This body forms the 96 wells of a single-use DNA filter plate (200,000 a year): 127.76 x 85.48 mm outside, 8 x 12 centred at 9 mm pitch, 0.9 mL a well plus 5 mm dry wall, 110 g at most. From a flat gasket under its outline's edge, it reaches through a 76 x 112 mm window into receiver wells 7.0 mm across, whose rims lie 17 mm lower, by at least 5 mm; it also stands on deep-well blocks with 0.7 mm walls, and is spun on them at up to 5600 g. Each well takes a frit (6 x 0.6 mm), two felt discs (7.3 x 0.65 mm) and a ring (7.8 outside, 6 inside, 2 mm high, ends chamfered 0.1 x 0.3) that must squeeze the discs' rim by 0.3 mm and stay down, under 743 N of air pressure, 49 N on a blocked filter, ethanol, 4 to 70 °C and foil stuck on top.

The wells, gasket edge and outlets form one airtight piece, injection moulded in medical polypropylene, which bears ethanol and 70 °C.

- **Outside:** a 15 mm skirt ends in a flat 1.5 mm sealing edge. Tubes and nozzles hang 23 mm below it, 6 mm into the receiver. Twenty ribs carry the air load to the skirt, which they meet 2 mm above its edge.
- **Tubes:** neighbours share walls, 1.3 mm thick at the ring and 0.8 mm near the mouth. Pockets core out the room between four tubes. Pads 0.3 mm high stand on the block's walls and let air out. At 5600 g the filled plate's 180 g press them down with 9.9 kN: 18 MPa on the 560 mm² that meet the walls, where polypropylene yields at about 30 MPa.
- **Well:** the frit rests on six ribs, flush with the seat. A shoulder 1.0 mm above the seat stops the ring and so sets the 0.3 mm squeeze. A 7.7 mm band grips the ring, and a 0.05 mm lip closes over it.
- **Moulding:** all draws straight but the lips, which strip off the pins; six gate dimples lie below the foil's face.

CAD program (FreeCAD, mm):

```python
"""Plate body, deck up: z = 0 is at the nozzle tips, and the sealing edge meets the gasket at z = 23."""

import FreeCAD as App
import Part
from FreeCAD import Vector
import math

PITCH = 9
ROWS, COLUMNS = 8, 12
SPAN_X, SPAN_Y = (ROWS - 1) * PITCH, (COLUMNS - 1) * PITCH
WIDTH, LENGTH = 85.48, 127.76  # ANSI/SLAS 1 footprint, at the skirt's sealing edge
HEIGHT = 38
SKIRT_HEIGHT = 15
SKIRT_Z = HEIGHT - SKIRT_HEIGHT
KEY_CHAMFER = 8  # on both corners of one short end
CORNER_R = 1
INNER_CORNER_R = 0.6
DECK_EDGE_R = 0.4
WALL = 1.5  # skirt and deck
DECK_UNDER, DECK_MIDDLE = HEIGHT - WALL, HEIGHT - WALL / 2
ROOT_BLEND = 0.3  # where tubes and ribs meet the deck
DRAFT = 0.6
GATE_PITCH, GATE_ROWS, GATE_COLUMNS = 4 * PITCH, ROWS // 4, COLUMNS // 4
DIMPLE_D, DIMPLE_DEPTH = 2.6, 0.15
RIB_PITCH = 2 * PITCH
END_RIBS, SIDE_RIBS = 4, 6
RIB_THICK = 1.1  # at the free edge
RIB_SETBACK = 2  # above the sealing edge, clear of the gasket
KNEE, KNEE_R = 6.5, 3  # so far from the outer wells' centre line the free edge turns down
TAIL_DROP = 10  # and runs out in the groove, which spreads the vacuum's load into the tubes
TUBE_D = 10.1  # at the floor
FLOOR_Z = 7.2
FLOOR_EDGE_R = 0.4
COLLAR_D, COLLAR_HEIGHT = 7.8, 0.9  # shallow cone under the funnel, which drops into the block's well
NOZZLE_TIP_D, NOZZLE_ROOT_D = 2.7, 2.9
NOZZLE_BREAK = 0.2
NOZZLE_FLARE = 0.3  # chamfer between nozzle and collar
POCKET, POCKET_R = 3.2, 0.5  # square pocket that cores out the room between four tubes
PAD_WIDTH, PAD_HEIGHT = 2, 0.3  # under each shared wall: the plate stands on these, and air leaves the block between them
PAD_Z = FLOOR_Z - PAD_HEIGHT
RECESS_D = 7.2  # the room for the discs, inside the ring's shoulder
DISC_THICK = 0.65
LAYERS = 2
RIM_SQUEEZE = 0.3  # of the stack, once the ring is down on its shoulder
FRIT_D, FRIT_THICK = 6, 0.6
MOUTH_D = 8.2
MOUTH_LEAD, MOUTH_FLARE = 0.5, 0.1  # depth and width; a wider one would take the foil's land between the wells
GRIP_D = 7.7  # parallel band that grips the ring
LIP, LIP_RAMP = 0.05, 0.6  # bead that closes over the ring, and its lead-in
LIP_CATCH = 0.2  # height of the flanks at both ends of the band, which meet the ring's chamfers
SEAT_Z = 8.2  # solid land under the membrane's rim
SHOULDER_Z = SEAT_Z + LAYERS * DISC_THICK - RIM_SQUEEZE  # stops the ring
FRIT_Z = SEAT_Z - FRIT_THICK  # the frit lies flush with the seat
RECESS_FLARE, FRIT_FLARE = 0.03, 0.1  # draft a side, in the discs' recess and in the frit's
FUNNEL_D, FUNNEL_DEPTH = 5.2, 0.5
THROAT_D, OUTLET_D = 1.4, 1.2
SUPPORTS, SUPPORT_WIDTH, SUPPORT_START = 6, 0.7, 0.85  # radial ribs that carry the frit, at their foot
SMALL_DRAFT = 10  # of supports, pads and dimples
RING_HEIGHT = 2
LIP_Z = SHOULDER_Z + RING_HEIGHT
Z_AXIS = Vector(0, 0, 1)


def grid(pitch_x, pitch_y, count_x, count_y):
    """Points of a grid centred on the origin."""
    return [
        Vector((i - (count_x - 1) / 2) * pitch_x, (j - (count_y - 1) / 2) * pitch_y, 0)
        for i in range(count_x)
        for j in range(count_y)
    ]


WELLS = grid(PITCH, PITCH, ROWS, COLUMNS)
GATES = grid(GATE_PITCH, GATE_PITCH, GATE_ROWS, GATE_COLUMNS)


def bevel(before, corner, after, size):
    """The two points that replace a chamfered corner."""
    return (
        corner + (before - corner).normalize() * size,
        corner + (after - corner).normalize() * size,
    )


def bend(before, corner, after, radius):
    """Start, middle and end of the arc that replaces a rounded corner."""
    u, v = (before - corner).normalize(), (after - corner).normalize()
    half = u.getAngle(v) / 2
    reach = radius / math.tan(half)
    middle = corner + (u + v).normalize() * (radius / math.sin(half) - radius)
    return corner + u * reach, middle, corner + v * reach


def profile(*parts):
    """Face bounded by points and arcs (tuples of three points), joined by straight lines."""
    parts = [part if isinstance(part, tuple) else (part,) for part in parts]
    edges = []
    for part, following in zip(parts, parts[1:] + parts[:1]):
        if len(part) == 3:
            edges.append(Part.Arc(*part).toShape())
        edges.append(Part.makeLine(part[-1], following[0]))
    return Part.Face(Part.Wire(edges))


def tapered_box(width, length, foot, end, draft):
    """Block centred on the Z axis that narrows from the height foot to the height end."""
    wires = []
    for z, inset in (foot, 0), (end, abs(end - foot) * math.tan(math.radians(draft))):
        x, y = width / 2 - inset, length / 2 - inset
        wires.append(Part.makePolygon([Vector(x, y, z), Vector(-x, y, z), Vector(-x, -y, z), Vector(x, -y, z), Vector(x, y, z)]))
    return Part.makeLoft(wires, True, True)


def repeated(shape, step, count):
    """A row of fused copies, doubled up from shorter rows."""
    if count == 1:
        return shape
    half = repeated(shape, step, count // 2)
    row = half.fuse(half.translated(step * (count // 2)))
    if count % 2:
        row = row.fuse(shape.translated(step * (count - 1)))
    return row


def skirt_form(inset=0):
    """The solid that deck and skirt enclose: to their outside, or so far within it."""
    corner_r = INNER_CORNER_R if inset else CORNER_R
    height = SKIRT_HEIGHT - inset
    # centres of the corner arcs, with the angles where each arc starts and ends
    back = inset + corner_r
    x, y = WIDTH / 2 - back, LENGTH / 2 - back
    key = KEY_CHAMFER + back * (math.sqrt(2) - 1)
    key_x, key_y = WIDTH / 2 - key, LENGTH / 2 - key
    corners = [
        (x, key_y, 0, 45),
        (key_x, y, 45, 90),
        (-key_x, y, 90, 135),
        (-x, key_y, 135, 180),
        (-x, -y, 180, 270),
        (x, -y, 270, 360),
    ]
    wires = []
    for z, radius in (SKIRT_Z, corner_r), (SKIRT_Z + height, corner_r - height * math.tan(math.radians(DRAFT))):
        arcs = [Part.makeCircle(radius, Vector(cx, cy, z), Z_AXIS, a, b) for cx, cy, a, b in corners]
        edges = []
        for arc, following in zip(arcs, arcs[1:] + arcs[:1]):
            edges.append(arc)
            edges.append(Part.makeLine(arc.valueAt(arc.LastParameter), following.valueAt(following.FirstParameter)))
        wires.append(Part.Wire(edges))
    form = Part.makeLoft(wires, True, True)
    top_edges = [e for e in form.Edges if e.CenterOfMass.z > SKIRT_Z + height - 0.01]
    return form.makeFillet(DECK_EDGE_R, top_edges)


def tube_form():
    """Outside of one tube, from its floor up into the deck."""
    axis_low, axis_high = Vector(0, 0, FLOOR_Z), Vector(0, 0, DECK_MIDDLE)
    edge = Vector(TUBE_D / 2, 0, FLOOR_Z)
    top = Vector(TUBE_D / 2 + (DECK_UNDER - FLOOR_Z) * math.tan(math.radians(DRAFT)), 0, DECK_UNDER)
    brim = top.x + 2 * ROOT_BLEND
    brim_low, brim_high = Vector(brim, 0, DECK_UNDER), Vector(brim, 0, DECK_MIDDLE)
    half = profile(
        axis_low,
        bend(axis_low, edge, top, FLOOR_EDGE_R),
        *bevel(edge, top, brim_low, ROOT_BLEND),
        brim_low,
        brim_high,
        axis_high,
    )
    return half.revolve(Vector(0, 0, 0), Z_AXIS, 360)


def nozzle_form():
    """Collar and nozzle under the floor of one tube."""
    axis_low, axis_high = Vector(0, 0, 0), Vector(0, 0, FLOOR_Z)
    tip = Vector(NOZZLE_TIP_D / 2, 0, 0)
    root = Vector(NOZZLE_ROOT_D / 2, 0, FLOOR_Z - COLLAR_HEIGHT)
    collar = Vector(COLLAR_D / 2, 0, FLOOR_Z)
    half = profile(
        axis_low,
        *bevel(axis_low, tip, root, NOZZLE_BREAK),
        *bevel(tip, root, collar, NOZZLE_FLARE),
        collar,
        axis_high,
    )
    return half.revolve(Vector(0, 0, 0), Z_AXIS, 360)


def pocket_form():
    """The room between four tubes, open downward."""
    form = tapered_box(POCKET, POCKET, PAD_Z, DECK_UNDER, DRAFT)
    upright = [e for e in form.Edges if PAD_Z + 1 < e.CenterOfMass.z < DECK_UNDER - 1]
    return form.makeFillet(POCKET_R, upright).rotated(Vector(0, 0, 0), Z_AXIS, 45)


def pad_form():
    """The stand-offs: a grid of low strips under the shared walls, which the pockets part into pads."""
    along = tapered_box(PAD_WIDTH, SPAN_Y + PAD_WIDTH, FLOOR_Z, PAD_Z, SMALL_DRAFT)
    across = tapered_box(SPAN_X + PAD_WIDTH, PAD_WIDTH, FLOOR_Z, PAD_Z, SMALL_DRAFT)
    strips = [along.translated(p) for p in grid(PITCH, 0, ROWS - 1, 1)]
    strips += [across.translated(p) for p in grid(0, PITCH, 1, COLUMNS - 1)]
    return strips[0].multiFuse(strips[1:]).removeSplitter()


def well_form():
    """The room in one well: outlet, ribbed funnel, recesses for frit and discs, the ring's band and lip, bore and mouth."""
    outline = [
        (0, 0),
        (OUTLET_D / 2, 0),
        (THROAT_D / 2, FRIT_Z - FUNNEL_DEPTH),
        (FUNNEL_D / 2, FRIT_Z),
        (FRIT_D / 2, FRIT_Z),
        (FRIT_D / 2 + FRIT_FLARE, SEAT_Z),
        (RECESS_D / 2 - RECESS_FLARE, SEAT_Z),
        (RECESS_D / 2, SHOULDER_Z),
        (GRIP_D / 2 - LIP, SHOULDER_Z),
        (GRIP_D / 2, SHOULDER_Z + LIP_CATCH),
        (GRIP_D / 2, LIP_Z - LIP_CATCH),
        (GRIP_D / 2 - LIP, LIP_Z),
        (GRIP_D / 2, LIP_Z + LIP_RAMP),
        (MOUTH_D / 2, HEIGHT - MOUTH_LEAD),
        (MOUTH_D / 2 + MOUTH_FLARE, HEIGHT),
        (0, HEIGHT),
    ]
    form = profile(*[Vector(x, 0, z) for x, z in outline]).revolve(Vector(0, 0, 0), Z_AXIS, 360)
    support = tapered_box(FRIT_D / 2 - SUPPORT_START, SUPPORT_WIDTH, FRIT_Z - FUNNEL_DEPTH, FRIT_Z, SMALL_DRAFT)
    support.translate(Vector((FRIT_D / 2 + SUPPORT_START) / 2, 0, 0))
    supports = [support.rotated(Vector(0, 0, 0), Z_AXIS, i * 360 / SUPPORTS) for i in range(SUPPORTS)]
    return form.cut(supports).removeSplitter()


def dimple_form():
    bottom_r = DIMPLE_D / 2 - DIMPLE_DEPTH * math.tan(math.radians(SMALL_DRAFT))
    return Part.makeCone(bottom_r, DIMPLE_D / 2, DIMPLE_DEPTH, Vector(0, 0, HEIGHT - DIMPLE_DEPTH))


def rib_form(span, across):
    """One rib along +y, from the outer wells' centre line into the skirt wall."""
    start, end = span / 2, (across - WALL) / 2
    low = SKIRT_Z + RIB_SETBACK
    tail = low - TAIL_DROP
    edge = RIB_THICK / 2 - TAIL_DROP * math.tan(math.radians(DRAFT))
    root = edge + (DECK_UNDER - tail) * math.tan(math.radians(DRAFT))
    brim = root + 2 * ROOT_BLEND
    foot, brim_low = Vector(edge, start, tail), Vector(brim, start, DECK_UNDER)
    section = profile(
        Vector(0, start, tail),
        foot,
        bend(foot, Vector(root, start, DECK_UNDER), brim_low, ROOT_BLEND),
        brim_low,
        Vector(brim, start, DECK_MIDDLE),
        Vector(0, start, DECK_MIDDLE),
    )
    half = section.extrude(Vector(0, end - start, 0))
    form = half.fuse(half.mirror(Vector(0, 0, 0), Vector(1, 0, 0))).removeSplitter()
    tail_point, low_point = Vector(-brim, start, tail), Vector(-brim, end, low)
    knee = Vector(-brim, start + KNEE, low)
    below = profile(
        tail_point,
        Vector(-brim, end, tail),
        low_point,
        bend(low_point, knee, tail_point, KNEE_R),
    )
    return form.cut(below.extrude(Vector(2 * brim, 0, 0))).removeSplitter()


def core_form():
    """The block of tubes: solid inside, with the round of the tubes only along its rim."""
    tube = tube_form()
    corner = Vector(-SPAN_X / 2, -SPAN_Y / 2, 0)
    column = repeated(tube, Vector(0, PITCH, 0), COLUMNS).translated(corner)
    row = repeated(tube, Vector(PITCH, 0, 0), ROWS - 2).translated(corner + Vector(PITCH, 0, 0))
    rim = column.multiFuse([column.translated(Vector(SPAN_X, 0, 0)), row, row.translated(Vector(0, SPAN_Y, 0))])
    block = Part.makeBox(SPAN_X, SPAN_Y, DECK_MIDDLE - FLOOR_Z, corner + Vector(0, 0, FLOOR_Z))
    return rim.fuse(block).removeSplitter()


def closed_body():
    """Deck, skirt, ribs and the cored block of tubes, before the wells are opened."""
    outside, inside, nozzle, pocket = skirt_form(), skirt_form(WALL), nozzle_form(), pocket_form()
    pads, dimple = pad_form(), dimple_form()
    end_rib = rib_form(SPAN_Y, LENGTH)
    side_rib = rib_form(SPAN_X, WIDTH).rotated(Vector(0, 0, 0), Z_AXIS, -90)

    body = outside.cut(inside)
    body = body.cut([dimple.translated(p) for p in GATES])

    ribs = [end_rib.translated(p) for p in grid(RIB_PITCH, 0, END_RIBS, 1)]
    ribs += [side_rib.translated(p) for p in grid(0, RIB_PITCH, 1, SIDE_RIBS)]
    ribs += [rib.rotated(Vector(0, 0, 0), Z_AXIS, 180) for rib in ribs]
    body = body.multiFuse(ribs + [core_form()]).removeSplitter()

    nozzles = [nozzle.translated(p) for p in WELLS]
    body = body.multiFuse(nozzles + [pads]).removeSplitter()

    pockets = [pocket.translated(p) for p in grid(PITCH, PITCH, ROWS - 1, COLUMNS - 1)]
    return body.cut(pockets).removeSplitter()


def is_end(face):
    """Whether a face lies in the plane of the nozzle tips or in the top of the deck."""
    return face.BoundBox.ZMax < 0.01 or face.BoundBox.ZMin > HEIGHT - 0.01


closed, well = closed_body(), well_form()

# a well meets the outside only at its two ends: open these, and line the holes with the well's walls
well.reverse()
openings = [f.translated(p) for f in well.Faces if is_end(f) for p in WELLS]
walls = [f.translated(p) for f in well.Faces if not is_end(f) for p in WELLS]
ends = Part.makeCompound([f for f in closed.Faces if is_end(f)]).cut(openings)
skin = Part.makeCompound([f for f in closed.Faces if not is_end(f)] + ends.Faces + walls)
skin.sewShape()

result = Part.makeSolid(skin.Shells[0])
Part.show(result)
```
